Where a motor's coils cross at the ends of the stator, two phases lie on top of each other with the full 230 V supply between them. This part goes between them. The crossing bundles are flat and lie between radii of 41.5 and 49.6 mm from the shaft axis. An overlapping pair covers 113° of arc. Three pairs follow each other round the circle at 120°, in each of two layers at both ends of the motor, so a motor takes 12 and a year 18,000. A 1.6 mm lead must pass between neighbours in one layer, at a radius of 45.5 mm. Other coil legs pass inside a radius of 40.9 mm, and the frame begins at 50.5 mm. The coils reach 150 °C and are laced and potted later.

Lacing and resin will hold it, so a flat sheet with no folds or tabs is enough. Class F polyester laminate, 0.25 mm thick, stands 155 °C and adds little to the height of the coil heads. A steel-rule die cuts it in one stroke.

It is a sector from 41.5 to 49.6 mm radius, the full width of the bundles, clear of the inner coil legs and the frame. Its arc is 116°, which covers the 113° pair with about 1.5° over at each end.

A longer arc would insulate more, but three have to share the circle. At 116° they leave gaps of 4°, or 3.2 mm at a radius of 45.5 mm, and the 1.6 mm lead passes through one of those.

The part in OpenSCAD (millimetres):

```openscad
// Phase separator.

$fn = 96;

FILM_T = 0.25;
HEAD_R0 = 41.5;
HEAD_R1 = 49.6;
SEPARATOR_SPAN = 116;

function polar(radius, degrees) = radius * [cos(degrees), sin(degrees)];

module sector(r0, r1, start, end) {
    steps = ceil($fn * (end - start) / 360) * 2;
    step = (end - start) / steps;
    polygon(concat(
        [for (i = [0:steps]) polar(r1, start + i * step)],
        [for (i = [steps:-1:0]) polar(r0, start + i * step)]
    ));
}

linear_extrude(FILM_T)
    sector(HEAD_R0, HEAD_R1, -SEPARATOR_SPAN / 2, SEPARATOR_SPAN / 2);
```
